This line carries air and water vapour from the back of a vacuum oven's chamber to a tee behind its control panel. Condensate must not run back, so no part may rise on the way to the tee.

Both ends go into compression fittings for 3/8 in (9.53 mm) tube, with a 7.1 mm bore. The datum is the tube's end in the chamber fitting, with X across towards the control bay and Y forward. The other end is at X 292, Y 436, at the same height. Both fittings open towards +X, and each nut covers 13 mm of straight tube.

At X 225 the line crosses a partition through a 14 mm grommet, in line with the chamber fitting. The cabinet's side wall is at X 343. The tube goes in after chamber and panel are fixed, and before the side wall goes on.

Inside is full vacuum. As the chamber heats, its fitting moves up to 1.7 mm backwards and 1.3 mm upwards. We build 300 ovens a year.

Both fittings open the same way, so I make the tube a flat hook: 334 mm across, 436 mm forward and 42 mm back. Its two ends are parallel, and one straight push takes it through the grommet and into both fittings. All of it lies in one level plane, so nothing rises towards the tee.

It is bent from stainless 304 tube, 9.53 x 0.9 mm, which resists the wet vapour. The bore of 7.7 mm is wider than the fittings', so the tube is not the narrowest point. Vacuum stresses the wall by only 0.1 x 9.53 / (2 x 0.9) = 0.5 MPa.

Two bends of 20 mm radius leave 22 mm straight in the short leg, 9 mm more than its nut covers. The outermost side reaches X 339, 4 mm from the cabinet wall.

The long legs flex as the chamber grows, by √(1.7² + 1.3²) = 2.1 mm in all. Even if its corner could not turn, the first leg's free 321 mm would see 6 x 193,000 x 2.1 x 4.8 / 321² = 113 MPa, below the proof stress of about 205 MPa.

The part in OpenSCAD (millimetres):

```openscad
// Suction tube.

$fn = 96;

ROOM_DEPTH = 457;
BACK_T = 6;
RIM_T = 11;
STUB_H = 25;
CX = -57;
BACK_Y = RIM_T - ROOM_DEPTH - BACK_T;
BAY_X = 235;
TUBE_D = 9.53;
TUBE_WALL = 0.9;
TUBE_R = 20;
LOOP_LEG = 42;
SOCKET = 13;
TEE_DEPTH = 54;
PIPE_Y = BACK_Y - STUB_H - SOCKET;
RUN = BAY_X - CX + LOOP_LEG;
REACH = -PIPE_Y - TEE_DEPTH;
eps = 0.01;

// Quarter bend about the origin, from +x to +y
module bend(r) {
    rotate_extrude(angle = 90)
        translate([TUBE_R, 0])
            circle(r);
}

// Round bar along the tube's centre line, longer by extra at both open ends
module bar(r, extra = 0) {
    translate([-extra, 0, 0])
        rotate([0, 90, 0])
            cylinder(r = r, h = RUN - TUBE_R + extra + eps);

    translate([RUN - TUBE_R, TUBE_R, 0])
        rotate([0, 0, -90])
            bend(r);

    translate([RUN, TUBE_R - eps, 0])
        rotate([-90, 0, 0])
            cylinder(r = r, h = REACH - 2 * TUBE_R + 2 * eps);

    translate([RUN - TUBE_R, REACH - TUBE_R, 0])
        bend(r);

    translate([RUN - LOOP_LEG - extra, REACH, 0])
        rotate([0, 90, 0])
            cylinder(r = r, h = LOOP_LEG - TUBE_R + extra + eps);
}

difference() {
    bar(TUBE_D / 2);
    bar(TUBE_D / 2 - TUBE_WALL, extra = 1);
}
```
